- Datum: the rear face of a bearing's inner ring (15 mm bore, 16.8 mm outside) on a motor's hollow, turning hub.
- The collar holds that ring on the hub against 58 N along the axis. Its tightening force must not pass through the bearing.
- Hub: its end lies 0.7 mm below the datum, with an M13 × 0.5 internal thread 6 mm deep from there.
- It is tightened to 1 N m from the hub's far end, through a 12.6 mm bore.
- It carries a ring magnet, 9.5 × 6 × 2 mm, that a sensor reads from behind; the field must not be shorted.
- A 5 mm cable bundle passes through the centre and must not chafe.
- Room: 1.5 mm above the datum, 7 mm below it.
- 3,000 are needed a year, for dry use.

Two faces do the main work. A 14.96 mm pilot, 0.7 mm long, stops on the hub's end and takes the tightening force. The 17 mm flange above it then just meets the inner ring and holds it. Turning thread, pilot and clamping face in one chucking keeps them square.

Aluminium 6061-T6 leaves the magnet's field free, where steel would short it. The magnet sits in a 9.6 mm seat, 2 mm deep, flush with the 1 mm high flange.

Below the pilot come a 1.5 mm relief and 3.6 mm of M13 thread, about seven turns. The whole reaches 5.8 mm down.

The only access is through the hub, so the lower end has a slot, 1.7 mm wide and 1.2 mm deep, for a 9 mm screwdriver blade. At 1 N m the blade presses with about 130 N each side of the bore, on 1.4 × 0.9 mm of flat wall, or some 105 MPa, which the alloy bears.

The cable bore is 6 mm, with a funnel at the lower end, rounded to 0.5 mm. The driver slot runs 0.7 mm deeper than the funnel, and sharp edges there would chafe the cable. So the slot's edges at bore, funnel and end face are rounded to 0.2 mm. A 0.1 mm radius along the slot's floor lets this rounding run on through the corners.

The part in build123d (millimetres):

```python
"""Collar. Seats on the hub's end at 1 N m, backs the rear inner ring and carries the sensor magnet. Origin: the middle of the flange's underside."""

from build123d import *

BODY_H = 18
LEAD_IN = 0.3
BEARING_BORE = 15
HUB_H = 17.3
HUB_M = 13
COLLAR_D, COLLAR_H, COLLAR_BORE, COLLAR_CHAMFER = 17, 1, 6, 0.2
PILOT_D, PILOT_L = BEARING_BORE - 0.04, BODY_H - HUB_H  # centres the collar in the rear inner ring, and seats on the hub's end
NECK_D, NECK_L, COLLAR_L, FUNNEL = 12.2, 1.5, 5.8, 0.5  # thread relief, length below the flange, cable funnel
DRIVER_W, DRIVER_L, DRIVER_DEPTH = 1.7, 10.6, 1.2  # for a 1.6 x 9 screwdriver, which reaches it through the hub
DRIVER_R, DRIVER_FLOOR_R = 0.2, 0.1  # the slot's edges, rounded for the cable, and the corners along its floor
SENSOR_D = 9.5
SENSOR_T = 2
SENSOR_SEAT_D = SENSOR_D + 0.1
UP = (Align.CENTER, Align.CENTER, Align.MIN)
DOWN = (Align.CENTER, Align.CENTER, Align.MAX)


def rims(part, *places):
    """The round edges about the axis at these (diameter, z)."""
    return [e for e in part.edges().filter_by(GeomType.CIRCLE) for d, z in places
            if abs(2 * e.radius - d) < 1e-3 and (e.arc_center - Vector(0, 0, z)).length < 1e-3]


with BuildPart() as slot:
    with BuildSketch(Plane.XY.offset(-COLLAR_L)):
        SlotOverall(DRIVER_L, DRIVER_W, rotation=90)  # clear of the seam in the bore's surface
    extrude(amount=DRIVER_DEPTH)
    fillet(slot.faces().sort_by(Axis.Z)[-1].edges(), DRIVER_FLOOR_R)

with BuildPart() as collar:
    Cylinder(COLLAR_D / 2, COLLAR_H, align=UP)
    Cylinder(PILOT_D / 2, PILOT_L, align=DOWN)
    Cylinder(NECK_D / 2, COLLAR_L, align=DOWN)
    with Locations((0, 0, -COLLAR_L)):
        Cylinder(HUB_M / 2, COLLAR_L - PILOT_L - NECK_L, align=UP)
    with Locations((0, 0, COLLAR_H)):
        CounterBoreHole(COLLAR_BORE / 2, SENSOR_SEAT_D / 2, SENSOR_T)
    chamfer(rims(collar, (COLLAR_D, COLLAR_H), (PILOT_D, -PILOT_L)), COLLAR_CHAMFER)
    chamfer(rims(collar, (SENSOR_SEAT_D, COLLAR_H), (HUB_M, -COLLAR_L)), LEAD_IN)
    fillet(rims(collar, (COLLAR_BORE, -COLLAR_L)), FUNNEL)
    add(slot.part, mode=Mode.SUBTRACT)
    # From the floor's edge in the bore the rounding runs on along all edges of the slot
    fillet(rims(collar, (COLLAR_BORE, DRIVER_DEPTH - COLLAR_L)), DRIVER_R)

result = collar.part
```
